Design the left half of a small walking toy's upper gearbox, 100,000 a year, for hand assembly. The datum is the leg's guide axis, with x outward from the joint plane; positions are (y back, z up) in mm.

Inside are a 6 mm motor at (−6.2, 0.1), its nose at x = 2 and shaft end at 5.4; two 1.5 mm pins at (1.7, 3.0) and (9.8, 0.8), ending at x = 11.5, each with a 13.3 mm gear, their outer ends at x = 7.3 and 9.3; a 2 mm axle at (14.4, −5.7), which runs out through the side wall and has a 12.5 mm gear ending at x = 9.9; and an upright board, 14.4 wide, 18.2 high about z = 2.3 and 1.2 thick, from y = 25. Behind the board stand two plug sockets, 7.9 wide: one, 4.5 high about z = −1.25, opens to the back; the other, from z = 5.3 to 12.9 and back to y = 31, opens upward. The other half has 2 mm sockets at (−9, 8.5) and (18.6, 8.5). From below come a latch at y 0.5 to 6, its barb at z = −7.5, and a pilot at y 18.4 to 21.4. A dome on top has a 2.8 × 3 socket at y = 8.5. A slotted link, 2.5 thick with a 4.6 slot, slides outside from x = 14.8 and pushes with 6 N. Under the front, a waist plate swivels on a 2 mm bar at (−12.2, −10.7), free out to x = 7.6, and has to stay where it is set.

The half has to place a motor, two gear pins and an axle accurately in one piece, so I mould it in ABS with every feature drawn along x. Walls are 1.2 mm.

A collar of 6.06 mm bore pilots the motor's nose beside the pinion, where centre distance matters most, and is cut open toward the nearer gear pin, to clear the gear there. A stud ends 0.3 mm beyond the shaft, so motor and pinion cannot creep out. The gear pins sit in blind 1.57 mm bores and need no other fastening. Two 2 mm pegs, 4 mm long, join the halves.

Outside, the link slides on a 4.4 mm hollow journal whose bore takes a retaining cap. With 6 N acting 1.45 mm from its root, stress is 6 × 1.45/7.8 = 1.1 MPa. A window in the side wall catches the latch, and a guide leaves the pilot 0.05 mm on each side. Rails in a rear box hold the board.

CAD program (build123d, mm):

```python
"""Upper housing left."""

from functools import cache
from math import atan2, cos, pi, radians, sin, tan
from build123d import *

def box(u0, u1, v0, v1, r=0):
    return [(u0, v0, r), (u1, v0, r), (u1, v1, r), (u0, v1, r)]


def around(at, width, height, r=0):
    return box(at[0] - width / 2, at[0] + width / 2, at[1] - height / 2, at[1] + height / 2, r)


def disc(at, d):
    return [(*at, d / 2)]


def polar(start, length, angle):
    return start[0] + length * cos(radians(angle)), start[1] + length * sin(radians(angle))


def polygon(at, across_flats, sides=6):
    return [polar(at, across_flats / 2 / cos(pi / sides), 360 * k / sides) for k in range(sides)]


WALL = 1.2
SKIN = 1.4  # thickness of the floor
RECESS = 0.35  # height of the round boss on the side
LINE_DEPTH = 0.25
DRAFT = 1
RIB_DRAFT = 0.6
GRIP, LONG_SIDE = 2.9, 4.2  # length of a plug-in joint, without draft; a side of it that takes two ribs
FIRM, RIB_R, SEAT_PLAY = 0.1, 0.4, 0.03  # interference on crush ribs and in friction hinges; a rib's radius; room beside it
PLAY, SHAFT_PLAY, SLIP, PIN_PLAY = 0.2, 0.12, 0.1, 0.07  # clearance of what runs on plastic and on steel, of what slips in, and of a gear pin
PILOT_PLAY, HALVES_GRIP = 0.05, 4.3  # room at each side of a pilot; depth of the seats that hold two gearbox halves together
LEAD = 0.3  # lead-in chamfer
SINK = 0.5  # how far a feature starts inside the wall that carries it
FAR = 40  # beyond the piece
CORNER, EDGE_ROUND = 0.5, 1.5
CENTRE = (0, 0)
PEG_D = 2
BOSS_D = 4
PEG_BOSS_D = 3.6
PIVOT_D = 4.4
PIVOT_BORE = 2.2
CAP_ROUND = 0.4
PEG_RISE = 26  # guide peg over the crank shaft
SHOULDER_X = 14.6
CAP_X = 17.5
FINE, COARSE = 0.4, 0.6  # modules of the upper and the lower gearbox
PINION_TEETH, COMPOUND_TEETH, AXLE_TEETH, IDLER_TEETH, OUTPUT_TEETH = 10, 32, 30, 30, 34
IDLER_WAY, AXLE_WAY, SECOND_WAY, FIRST_WAY, MOTOR_WAY = 46, 64, 125, 165, 200  # direction from each axis to the next faster one
IDLER_AT = polar(CENTRE, COARSE * (OUTPUT_TEETH + PINION_TEETH) / 2, IDLER_WAY)  # from the crank shaft
AXLE_AT = polar((IDLER_AT[0], IDLER_AT[1] - PEG_RISE), COARSE * (IDLER_TEETH + PINION_TEETH) / 2, AXLE_WAY)  # from the guide peg
SECOND_AT = polar(AXLE_AT, FINE * (AXLE_TEETH + PINION_TEETH) / 2, SECOND_WAY)
FIRST_AT = polar(SECOND_AT, FINE * (COMPOUND_TEETH + PINION_TEETH) / 2, FIRST_WAY)
MOTOR_AT = polar(FIRST_AT, FINE * (COMPOUND_TEETH + PINION_TEETH) / 2, MOTOR_WAY)
MOTOR_X = 2
FIRST_X = 3
SECOND_X = 5
AXLE_GEAR_X = 7
COMPOUND_LENGTH = 4.3
GEAR_HUB = 2.9
PIN_D = 1.5
PIN_LENGTH = 16
UPPER_PIN_X = -4.5
PIN_BOSS_D = 3.9
AXLE_D = 2
AXLE_BOSS_D = 4.8
MOTOR_D = 6
MOTOR_SHAFT_LENGTH = 3.4
UPPER_HALF, UPPER_FRONT, BOX_REAR, UPPER_BOTTOM, UPPER_TOP, UPPER_ROUND = 13.6, -14, 24, -9.5, 13.5, 2.5
UPPER_IN = UPPER_HALF - WALL
UPPER_SIDE = box(UPPER_FRONT, BOX_REAR, UPPER_BOTTOM - 6, UPPER_TOP, 3.5)
UPPER_PEGS = [(-9, 8.5), (18.6, 8.5)]
SIDE_PLATE = box(-5, 7.6, -3.6, 7, 1.5)
SIDE_RIBS = [box(-11, -6.5, 10, 11.2, 0.3), box(-11, -6.5, 4.4, 5.6, 0.3)]
SIDE_RIB_X, SIDE_SEAM = 15.6, box(-11.3, -5.5, 2.6, 3.1)
SIDE_VENT, SIDE_SEAT, SIDE_BOSS = box(9.2, 15.6, 6.4, 8), box(9.2, 15.6, 3.2, 4.8, 0.3), disc((-8.6, -5.6), 4.6)
BELT_LINES = [box(-16, -5.6, -2.2, -1.7), box(16, 25, 1.2, 1.7)]
UPPER_FLOOR_END = -0.5  # open behind this, for the axle's gear, the latch and the pilot
LATCH_Y = (0.5, 6)
LATCH_GAP = 0.15
LATCH_BARB = 18.5
LATCH_TOP = 21
PILOT_Y = (18.4, 21.4)
PILOT_GUIDE = box(16, 23.2, -9.1, -4.6)
CRADLE_D = 8.9
CRADLE_X = -1
MOTOR_STOP_D = 2.2
NOSE_ROOM_D, FIRST_WHEEL_ROOM_D = 5.7, 14
PACK_HALF, PACK_REAR = 8.6, 28.9  # the box at the back that holds the board; its sockets stand out, so that fingers get round the plugs
PACK_SIDE = box(20, PACK_REAR, -8.3, 12.9, 2)
PACK_HOOD, PACK_HOOD_HALF, PACK_HOOD_FLOOR = box(27, 32.6, 3.3, 9.6, 1), 5.6, 4.7  # covers the side socket's legs
BOARD_SIZE, BOARD_AT = (14.4, 18.2, 1.2), (25, 2.3)
RAIL_Z, RAIL_HEIGHT = (-3.7, 11.3), 1.3
DOME_PEG_Y, DOME_PEG = 8.5, (2.8, 3)
SWIVEL_AT = (-12.2, -10.7)
SWIVEL_D = 2
SWIVEL_LEDGE, SWIVEL_PINCH_X, SWIVEL_HALF = box(-14.5, -9.9, -11.5, -8.9, 0.3), 5.4, 7.4
LOWER_HALF = 12.3
LOWER_IN = LOWER_HALF - WALL
SOCKET_SIZE = (7.9, 4.5, 6)
UPRIGHT_Y = -3
ROW_OFFSET = 0.55
SIDE_SOCKET_HEIGHT = 4.8  # S3B-PH-K, over the board


def point(axis, u, v, level):
    return Vector({"x": (level, u, v), "y": (u, level, v), "z": (u, v, level)}[axis])


def sketch(axis, corners, level, inset=0):
    """An outline as a face, square to the axis at that level and moved inward by inset."""
    if len(corners) == 1:
        u, v, r = corners[0]
        return Face(Wire.make_circle(r - inset, Plane(point(axis, u, v, level), point(axis, 0, 1, 0), point(axis, 0, 0, 1))))
    spots = [complex(*c[:2]) for c in corners]
    sense = 1 if sum((a.conjugate() * b).imag for a, b in zip(spots, spots[1:] + spots[:1])) > 0 else -1
    stops = []
    for k, corner in enumerate(corners):
        before, after = (step / abs(step) for step in (spots[k] - spots[k - 1], spots[(k + 1) % len(spots)] - spots[k]))
        bend = atan2((after / before).imag, (after / before).real)
        inward = 1j * sense * (before + after) / abs(before + after)
        tip = spots[k] + inward * inset / cos(bend / 2)
        convex = 1 if bend * sense > 0 else -1
        r = max(corner[2] - convex * inset, 0.1) if len(corner) > 2 and corner[2] else 0
        run = r * tan(abs(bend) / 2)
        stops.append([point(axis, p.real, p.imag, level) for p in (tip - before * run, tip + convex * inward * r * (1 / cos(bend / 2) - 1), tip + after * run)])
    edges = []
    for (a, b, c), following in zip(stops, stops[1:] + stops[:1]):
        if (a - c).length > 1e-6:
            edges.append(Edge.make_three_point_arc(a, b, c))
        if (c - following[0]).length > 1e-6:
            edges.append(Edge.make_line(c, following[0]))
    return Face(Wire(edges))


def lofted(*faces):
    return Solid.make_loft([face.outer_wire() for face in faces], ruled=True)


def drafted(axis, corners, start, end, draft=DRAFT, edge=0, inset=0, roof=None):
    """A prism that narrows by its draft from start to end; its far face may slope (roof) and have a rounded edge."""
    solid = lofted(sketch(axis, corners, start, inset), sketch(axis, corners, end, inset + abs(end - start) * tan(radians(draft))))
    far = roof or Plane(point(axis, 0, 0, end), z_dir=point(axis, 0, 0, 1))
    if roof:
        solid = solid.split(roof, Keep.BOTTOM)
    return solid.fillet(edge, [e for e in solid.edges() if all(abs(far.to_local_coords(e @ t).Z) < 1e-4 for t in (0, 0.5, 1))]) if edge else solid


def pad(*sizes, **words):
    add(drafted(*sizes, **words))


def pocket(*sizes, **words):
    add(drafted(*sizes, **words), mode=Mode.SUBTRACT)


def peg(axis, corners, start, end, tight=0):
    """A plug without draft, with a lead-in at its end."""
    lead = LEAD if end > start else -LEAD
    loft([sketch(axis, corners, level, inset - tight / 2) for level, inset in ((start, 0), (end - lead, 0), (end, LEAD / 2))], ruled=True)


def seat_core(axis, corners, start, end, every=2, draft=0):
    """The room of a plug-in seat. The plug has play in it and is held by crush ribs, which take up the moulding's scatter
    without splitting the boss: one on each side (two on a long one), or on every second or third flat round a round plug.
    A deep seat has draft on its walls, but none on its ribs."""
    along, reach = point(axis, 0, 0, 1), RIB_R - FIRM / 2
    if len(corners) == 1:
        *at, r = corners[0]
        flats = 6 if 2 * r < BOSS_D else 12
        sharp = polygon(at, 2 * r, flats)
        places = [point(axis, *polar(at, r + reach, 360 * (k + 0.5) / flats), start) for k in range(1, flats, every)]
    else:
        sharp = [corner[:2] for corner in corners]
        places = [edge @ t for edge in sketch(axis, sharp, start, -reach).edges() for t in ((0.3, 0.7) if edge.length > LONG_SIDE else (0.5,))]
    ribs = [Face(Wire.make_circle(RIB_R, Plane(place, z_dir=along))) for place in places]
    if draft:
        return drafted(axis, sharp, end, start, -draft, inset=-SEAT_PLAY) - [Solid.extrude(rib, along * (end - start)) for rib in ribs]
    return Solid.extrude((sketch(axis, sharp, start, -SEAT_PLAY) - ribs).face(), along * (end - start))


def seat(*sizes, **words):
    add(seat_core(*sizes, **words), mode=Mode.SUBTRACT)


def lead_in(axis, at, d, mouth, way):
    """A countersink at the mouth of a bore, which guides a steel part in."""
    pocket(axis, disc(at, d + 2 * LEAD), mouth, mouth + way * 3 * LEAD, 30)


def bore(axis, corners, start, end):
    """A hole or window without draft."""
    extrude(sketch(axis, corners, start), end - start, point(axis, 0, 0, 1), mode=Mode.SUBTRACT)


def prism(axis, corners, start, end, inset=0):
    return drafted(axis, corners, start, end, draft=0, inset=inset)


def engrave(axis, outlines, start, end, floor):
    """Recesses in a curved face, down to the smaller body floor; each outline is true halfway between start and end."""
    flare = abs(end - start) / 2 * tan(radians(RIB_DRAFT))
    add(Part([drafted(axis, corners, start, end, RIB_DRAFT, inset=-flare) for corners in outlines]) - floor, mode=Mode.SUBTRACT)


def pivot(axis, at, start, end):
    """A hollow journal whose bore takes a retaining cap."""
    way = 1 if end > start else -1
    peg(axis, disc(at, PIVOT_D), start, end)
    seat(axis, disc(at, PIVOT_BORE), end, end - way * GRIP)


def pin_boss(at, wall, face, pin_end):
    """Carries one end of a gear pin, which is captive between two blind bores, and limits the gear's end play."""
    foot = pin_end + (GRIP if face > pin_end else -GRIP)
    pad("x", disc(at, PIN_BOSS_D), wall, face, RIB_DRAFT)
    pocket("x", disc(at, PIN_D + LEAD), face, foot, RIB_DRAFT)
    bore("x", disc(at, PIN_D + PIN_PLAY), foot, pin_end)


def peg_boss(at, wall):
    pad("x", disc(at, PEG_BOSS_D), wall + PLAY, 0, RIB_DRAFT)
    peg("x", disc(at, PEG_D), 0, LEAD - HALVES_GRIP)


def socket_window(y0, y1, z0, z1):
    pocket("x", box(y0, y1, z0, z1), 0, SOCKET_SIZE[0] / 2 + PLAY)


@cache
def upper_half():
    above = box(-FAR, FAR, UPPER_BOTTOM, FAR)
    board_y, board_z = BOARD_AT
    board_top = board_y + BOARD_SIZE[2]
    with BuildPart() as half:
        add(drafted("x", UPPER_SIDE, 0, UPPER_HALF, edge=UPPER_ROUND) & drafted("x", above, 0, CAP_X, RIB_DRAFT))
        engrave("x", BELT_LINES, SHOULDER_X, 0, drafted("x", UPPER_SIDE, 0, UPPER_HALF - LINE_DEPTH, edge=UPPER_ROUND - LINE_DEPTH, inset=LINE_DEPTH))
        pad("x", PACK_SIDE, 0, PACK_HALF, edge=EDGE_ROUND)
        pad("x", PACK_HOOD, 0, PACK_HOOD_HALF, edge=CORNER)
        pad("x", SIDE_BOSS, UPPER_HALF - SINK, UPPER_HALF + RECESS)
        pad("x", SIDE_PLATE, UPPER_HALF - SINK, SHOULDER_X, edge=CAP_ROUND)
        for rib in SIDE_RIBS:
            pad("x", rib, UPPER_HALF - SINK, SIDE_RIB_X)
        pad("x", SWIVEL_LEDGE, 0, SWIVEL_HALF)
        floor = drafted("x", box(-FAR, UPPER_FLOOR_END, -FAR, UPPER_BOTTOM + SKIN), CAP_X, 0, RIB_DRAFT)
        add(drafted("x", UPPER_SIDE, 0, UPPER_IN, edge=UPPER_ROUND - WALL, inset=WALL) - floor, mode=Mode.SUBTRACT)
        pocket("x", PACK_SIDE, 0, PACK_HALF - WALL, inset=WALL)
        pocket("x", SIDE_SEAM, SHOULDER_X, UPPER_HALF - LINE_DEPTH)
        pocket("x", SIDE_VENT, UPPER_HALF, UPPER_IN)
        pocket("x", SIDE_SEAT, UPPER_HALF, UPPER_HALF - LINE_DEPTH)
        # groove that pinches the waist plate's bar at its outer end
        groove = around((SWIVEL_AT[0], SWIVEL_AT[1] - SWIVEL_D / 2), SWIVEL_D, 2 * SWIVEL_D, SWIVEL_D / 2)
        pocket("x", groove, 0, SWIVEL_PINCH_X, inset=-SLIP)
        pocket("x", groove, SWIVEL_PINCH_X, SWIVEL_HALF, 0, inset=FIRM / 2)
        # window that the lower gearbox's latch catches in, and the guide of its pilot
        bore("x", box(LATCH_Y[0] - LATCH_GAP, LATCH_Y[1] + LATCH_GAP, LATCH_BARB - PEG_RISE, LATCH_TOP - PEG_RISE + PLAY), UPPER_IN, SHOULDER_X)
        pilot = prism("x", box(*PILOT_Y, -FAR, FAR), 0, UPPER_IN, -PILOT_PLAY)
        add(prism("x", PILOT_GUIDE, LOWER_IN, UPPER_IN + SLIP) - pilot)
        pivot("x", CENTRE, SHOULDER_X, CAP_X)
        bore("x", disc(AXLE_AT, AXLE_D + SHAFT_PLAY), UPPER_IN, UPPER_HALF)
        # rails of the board, and the ways to its two sockets
        for rail in ((board_y - SLIP - WALL, board_y - SLIP), (board_top + SLIP, PACK_REAR - SINK)):
            pad("x", box(*rail, *RAIL_Z), PACK_HALF - WALL, PACK_HALF - WALL - RAIL_HEIGHT)
        socket_window(board_top - PLAY, board_top + SIDE_SOCKET_HEIGHT + LEAD, PACK_HOOD_FLOOR, UPPER_TOP)
        socket_z = board_z + UPRIGHT_Y - ROW_OFFSET
        socket_window(PACK_REAR - 2 * WALL, PACK_REAR + SINK, socket_z - SOCKET_SIZE[1] / 2 - PLAY, socket_z + SOCKET_SIZE[1] / 2 + PLAY)
    return half.part


def dome_peg(side):
    """Each half carries one of the two square pegs for the dome: (x from and to, y from and to)."""
    return (*sorted((0, side * DOME_PEG[0])), side * DOME_PEG_Y - DOME_PEG[1] / 2, side * DOME_PEG_Y + DOME_PEG[1] / 2)


with BuildPart() as housing:
    add(upper_half())
    for at in UPPER_PEGS:
        peg_boss(at, UPPER_IN)
    for at, gear in ((FIRST_AT, FIRST_X), (SECOND_AT, SECOND_X)):
        pin_boss(at, UPPER_IN, gear + COMPOUND_LENGTH + PLAY, UPPER_PIN_X + PIN_LENGTH)
    pad("x", disc(AXLE_AT, AXLE_BOSS_D), UPPER_IN, AXLE_GEAR_X + GEAR_HUB + PLAY)
    bore("x", disc(AXLE_AT, AXLE_D + SHAFT_PLAY), 0, UPPER_IN)
    # a collar pilots the motor's nose next to the pinion; it is open toward the first wheel
    mouth, nose = CRADLE_X + PLAY, MOTOR_X + SLIP
    pad("x", disc(MOTOR_AT, CRADLE_D), UPPER_IN, mouth, RIB_DRAFT)
    pocket("x", disc(MOTOR_AT, MOTOR_D + 2 * SEAT_PLAY), nose, mouth, -RIB_DRAFT)
    lead_in("x", MOTOR_AT, MOTOR_D, mouth, 1)
    pocket("x", disc(MOTOR_AT, NOSE_ROOM_D), nose, UPPER_IN, RIB_DRAFT)
    pocket("x", disc(FIRST_AT, FIRST_WHEEL_ROOM_D), mouth, SECOND_X + PLAY, RIB_DRAFT)
    pad("x", disc(MOTOR_AT, MOTOR_STOP_D), UPPER_IN, MOTOR_X + MOTOR_SHAFT_LENGTH + LEAD)  # keeps motor and pinion in place
    x0, x1, y0, y1 = dome_peg(1)
    pad("x", box(y0, y1, UPPER_TOP - SINK, UPPER_TOP + GRIP, LEAD), x0, x1, 0)

result = housing.part
```
